Design the belly part of a removable drone wing panel. 100 a year, flown outdoors.

Datum: floor under the chord plane; x span, y to the back, z to the nose.
- Planform: leading edge z = 389 at x = 161, 393 at 296, 285 at 560 and 108 at the tip, x = 751; trailing edge 149, 148, 114.5 and 92. Section 11% thick, reflexed.
- The root face leans 3 degrees for dihedral.
- A separate back closes the panel at y = 0, out to x = 700.
- 10 mm spars at y = 2: z = 320 to x = 369, and z = 242 to x = 519.
- A nacelle saddle, 11 wide, sits on both spars at x = 311. Its 10 mm posts leave the belly at z = 259 and 303, with leads beside them.
- Elevon x = 349 to 656, hinged through (455, 172.6), swept 10 degrees. Hinge shanks 3 x 12 at -80, 40 and 165 along that line.
- The elevon's servo, 23 x 23 and 12 thick, lies on the panel at y = 0, its middle at (454, 273), square to the hinge line. Its lead runs inboard through the saddle.
- A 3 x 1 carbon strip runs along the belly from (333, 214) to (697, 160).
- Lift 26 N at 4 g.

The spars take the bending, so the foam only has to hold the wing's shape and pass its load to them. I pour polyurethane in a closed mould and leave a 3.5 mm belly shell with 4 mm ribs. A solid wing panel, with its back and elevon, would hold about 2 litres of foam.

Because the back is separate, every cell and spar groove opens toward it and draws straight out. The grooves are shallow arcs of 10.2 mm diameter, so the tubes are laid in and glued where they cross the ribs. Solid foam stays round the saddle.

The posts get 10.6 mm holes, and a 10 x 16 mm window beside them takes the leads. The carbon strip lies in a groove in the belly, 20 to 30 mm ahead of the hinge line. The hinge holes run across the draw, so they are drilled afterwards, 3.1 mm wide and 13 deep with a countersunk mouth.

The model, in build123d:

```python
"""Wing panel right."""

import functools
import math
from build123d import *

ROOT = 161  # seam between centre section and panel
DIHEDRAL = 3
SEAM = 0.3  # joint round an inlay or lid
BOND = 0.2
SHELL = 3.5
RIB = 4
TRAILING = 3  # thickness of every trailing edge
REFLEX = 0.8  # share of the chord at which the mean line crosses the chord
PANEL_ROWS = [(x, lead, trail, 0.11, 0.15) for x, lead, trail in (
    (ROOT - 3, 390, 149.3), (192, 385, 146), (225, 387, 146), (262, 392, 148), (296, 393, 148), (335, 384, 144), (400, 356, 135.5),
    (480, 320.5, 125), (560, 285, 114.5), (640, 247, 104), (680, 224, 99.5), (706, 204, 97), (726, 181, 95), (739, 160, 93.5),
    (747, 135, 92.7), (751, 108, 92.2))]
PANEL_SECTIONS = 34
COVER_LINE, LINE_W, LINE_DEEP = [(ROOT - 5, 231), (544, 231), (544, 246), (380, 348), (ROOT - 5, 348)], 2, 0.8  # the seam over the spars is a moulded line
WING_BACK = [(ROOT - 5, 186), (318, 186), (318, 217), (700, 159), (700, 420), (ROOT - 5, 420)]  # lid of the panel
CELLS = [(ROOT + 5, 191), (311, 191), (311, 223), (680, 168), (680, 214), (630, 244), (514, 297), (364, 364), (311, 384), (235, 379), (ROOT + 5, 376)]
RIB_X, SERVO_BLOCK = (235, 364, 438, 514, 572, 630), ((436, 482), (252, 298))
STRIP_ENDS = ((333, -7.5, 214), (697, -4.9, 160))  # floor of the carbon strip's groove
STRIP_W = 3
SPAR_D = 10
SPAR_Y = 2
FRONT_SPAR_Z, REAR_SPAR_Z = 320, 242
SPAR_START = 9
FRONT_SPAR_L = 360
REAR_SPAR_L = 510
SPARS = ((FRONT_SPAR_Z, FRONT_SPAR_L), (REAR_SPAR_Z, REAR_SPAR_L))
LOOM_Z = (FRONT_SPAR_Z + REAR_SPAR_Z) / 2  # the leads run midway between the spars
LOOM_W = 12
LOOM_PORT = (295.5, 10, 16)  # x, width and length of the window by which the leads enter the panel
LEAD_H = 8
HINGE_X, HINGE_Z, HINGE_SWEEP = 455, 172.6, 10  # the hinge line where the horn stands
ELEVON_X = (349, 656)
ELEVON_GAPS = (2.6, 1.5)  # at its inner and outer end
HINGE_GAP = 0.5
HINGE_STATIONS = (-80, 40, 165)  # along the hinge line from the horn
HINGE_D = 3
HINGE_LEG = 12
HINGE_HOLE, HINGE_DEEP, HINGE_SINK = HINGE_D + 0.1, HINGE_LEG + 1, 6
NACELLE_X = 311
POST_Z = (LOOM_Z - 22, LOOM_Z + 22)
POST_D = 10
SADDLE_W = 11
SADDLE_H = 14
UP = (Align.CENTER, Align.CENTER, Align.MIN)


def plan(y):
    """A sketch plane along the wing at y, drawn in (x, z); it extrudes toward the belly."""
    return Plane.XZ.offset(-y)


def middle(pair):
    return (pair[0] + pair[1]) / 2


def span(pair):
    return pair[1] - pair[0]


def faired(rows, count):
    """Rows at even steps, on curves that pass through the given ones and never overshoot them."""
    steps = [math.dist(a[:2], b[:2]) for a, b in zip(rows, rows[1:])]
    rates = [[(v - u) / h for u, v in zip(a, b)] for a, b, h in zip(rows, rows[1:], steps)]
    slopes = [rates[0], *([2 * p * q / (p + q) if p * q > 0 else 0 for p, q in zip(a, b)] for a, b in zip(rates, rates[1:])), rates[-1]]
    out = []
    for i in range(count - 1):
        s, k = i * sum(steps) / (count - 1), 0
        while s > steps[k]:
            s, k = s - steps[k], k + 1
        t, h = s / steps[k], steps[k]
        out.append([(1 + 2 * t) * (1 - t) ** 2 * a + t * (1 - t) ** 2 * h * p + t * t * (3 - 2 * t) * b + t * t * (t - 1) * h * q
                    for a, b, p, q in zip(rows[k], rows[k + 1], slopes[k], slopes[k + 1])])
    return [*out, rows[-1]]


def half_thickness(s, chord, ratio):
    """NACA four-digit thickness at the share s of the chord, opened to a blunt trailing edge."""
    return 5 * ratio * chord * (0.2969 * s ** 0.5 - 0.126 * s - 0.3516 * s ** 2 + 0.2843 * s ** 3 - 0.1036 * s ** 4) + TRAILING / 2 * s ** 0.5


def foil(lead, trail, ratio, camber=0):
    """(height, z) round an aerofoil: from the trailing edge over the back to the nose, and back along the belly."""
    chord, shares = lead - trail, [(k / 12) ** 2 for k in range(13)]
    stations = [(s, 1) for s in reversed(shares)] + [(s, -1) for s in shares[1:]]
    return [(camber * chord * s * (1 - s) * (REFLEX - s) + side * half_thickness(s, chord, ratio), lead - s * chord) for s, side in stations]


def foil_wire(points):
    return Wire([Edge.make_spline([Vector(p) for p in points], parameters=list(range(len(points)))), Edge.make_line(points[-1], points[0])])


def wing_body(rows, count):
    return Solid.make_loft([foil_wire([(x, y, z) for y, z in foil(*section)]) for x, *section in faired(rows, count)])


@functools.cache
def panel_skin():
    """The right panel as it lies flat; its root face leans by the dihedral."""
    with BuildPart() as panel:
        add(wing_body(PANEL_ROWS, PANEL_SECTIONS))
        split(bisect_by=Plane((ROOT, 0, 0), z_dir=Vector(1, 0, 0).rotate(Axis.Z, -DIHEDRAL)))
    return panel.part


def hinge_place(side):
    """In a panel: origin on the hinge line at the horn, x along that line, z forward."""
    return Pos(side * HINGE_X, 0, HINGE_Z) * Rot(0, side * HINGE_SWEEP, 0)


def shell_room(skin, cells, way, start=0, wall=SHELL):
    """What a shell leaves free under its wall, from y = start toward the back (1) or the belly (-1)."""
    with BuildPart() as room:
        extrude(plan(start) * cells, amount=30, dir=(0, way, 0))
        add(Pos(0, -way * wall, 0) * skin, mode=Mode.INTERSECT)
    return room.part


def hinge_holes(way):
    """Countersunk blind holes for the hinges: forward into the panel (1), or aft into the elevon (-1)."""
    r, depth = HINGE_HOLE / 2, HINGE_DEEP
    with BuildPart() as hole:
        with BuildSketch(Plane.XZ):
            Polygon((0, 0), (HINGE_SINK / 2 + HINGE_GAP, 0), (r, HINGE_GAP + HINGE_SINK / 2 - r), (r, depth), (0, depth + r / math.tan(math.radians(59))), align=None)
        revolve(axis=Axis.Z)
    return [hinge_place(1) * Pos(x, 0, 0) * Rot(90 - 90 * way, 0, 0) * hole.part for x in HINGE_STATIONS]


def strip_place(side):
    start, end = (Vector(side * x, y, z) for x, y, z in STRIP_ENDS)
    along = (end - start).normalized()
    return Plane((start + end) / 2, x_dir=along, z_dir=along.cross(Vector(0, -1, 0).cross(along))).location


def saddle_room():
    with BuildPart() as room:
        with BuildSketch(Plane.YZ.offset(NACELLE_X)):
            with Locations((SPAR_Y, LOOM_Z)):
                SlotCenterToCenter(FRONT_SPAR_Z - REAR_SPAR_Z, SADDLE_H + 2 * BOND, rotation=90)
                Rectangle(SPAR_Y, FRONT_SPAR_Z - REAR_SPAR_Z + SADDLE_H + 2 * BOND, align=(Align.MAX, Align.CENTER))
        extrude(amount=SADDLE_W / 2 + BOND, both=True)
        with Locations((NACELLE_X, SPAR_Y, LOOM_Z)):  # in line with the saddle's slot, for the servo's plug
            Box(SADDLE_W + 2 * RIB + 2, LEAD_H, LOOM_W)
    return room.part


def spar_grooves():
    with BuildPart() as grooves:
        for z, length in SPARS:
            with BuildSketch(Plane.YZ.offset(ROOT - 5)):
                with Locations((SPAR_Y, z)):
                    Circle((SPAR_D + BOND) / 2)
                    Rectangle(SPAR_Y, SPAR_D + BOND, align=(Align.MAX, Align.CENTER))
            extrude(amount=SPAR_START + length + 6 - ROOT)
    return grooves.part


def back_outline(inset=0):
    with BuildSketch() as outline:
        Polygon(*WING_BACK, align=None)
        if inset:
            offset(amount=-inset, kind=Kind.INTERSECTION)
        fillet(outline.vertices().filter_by_position(Axis.X, ROOT, 800), 4)
    return outline.sketch


@functools.cache
def wing_cells():
    """The cells between the ribs, round the blocks for saddle and servo"""
    with BuildSketch() as cells:
        Polygon(*CELLS, align=None)
        with Locations(*[(x, LOOM_Z) for x in (*RIB_X, NACELLE_X)]):
            Rectangle(RIB, 300, mode=Mode.SUBTRACT)
        with Locations((NACELLE_X, LOOM_Z)):
            Rectangle(SADDLE_W + 2 * RIB, FRONT_SPAR_Z - REAR_SPAR_Z + SADDLE_H + 2 * RIB, mode=Mode.SUBTRACT)
        with Locations(tuple(map(middle, SERVO_BLOCK))):
            Rectangle(*map(span, SERVO_BLOCK), mode=Mode.SUBTRACT)
        fillet(cells.vertices(), 3)
    return cells.sketch


def cover_line():
    with BuildPart() as line:
        with BuildSketch(plan(0)):
            Polygon(*COVER_LINE, align=None)
            offset(amount=-LINE_W, kind=Kind.INTERSECTION, mode=Mode.SUBTRACT)
        extrude(amount=20)
        add(Pos(0, LINE_DEEP, 0) * panel_skin(), mode=Mode.SUBTRACT)
    return max(line.solids(), key=lambda solid: solid.volume)


def elevon_span(inner=0, outer=0):
    return Solid.make_box(span(ELEVON_X) + inner + outer, 60, 250, Plane((ELEVON_X[0] - inner, -30, 0)))


def panel_holes():
    """The saddle's posts and the nacelle's leads pass the belly here"""
    with BuildPart() as holes:
        with BuildSketch(plan(0)):
            with Locations(*[(NACELLE_X, z) for z in POST_Z]):
                Circle(POST_D / 2 + SEAM)
            with Locations((LOOM_PORT[0], LOOM_Z)):
                RectangleRounded(*LOOM_PORT[1:], 3)
        extrude(amount=20)
    return holes.part


@functools.cache
def panel_moulding():
    with BuildPart() as panel:
        add(panel_skin())
        add(hinge_place(1) * Solid.make_box(600, 50, 90, Plane((-300, -25, HINGE_GAP - 90))) & elevon_span(*ELEVON_GAPS), mode=Mode.SUBTRACT)
        extrude(plan(0) * back_outline(), amount=25, dir=(0, 1, 0), mode=Mode.SUBTRACT)
        add(shell_room(panel_skin(), wing_cells(), -1), mode=Mode.SUBTRACT)
        add([spar_grooves(), saddle_room(), panel_holes()], mode=Mode.SUBTRACT)
        add(cover_line(), mode=Mode.SUBTRACT)
        with Locations(strip_place(1)):
            Box(math.dist(*STRIP_ENDS) + 2 * BOND, STRIP_W + BOND, 5, align=UP, mode=Mode.SUBTRACT)
    return panel.part


with BuildPart() as panel:
    add(panel_moulding())
    add(hinge_holes(1), mode=Mode.SUBTRACT)

result = panel.part
```
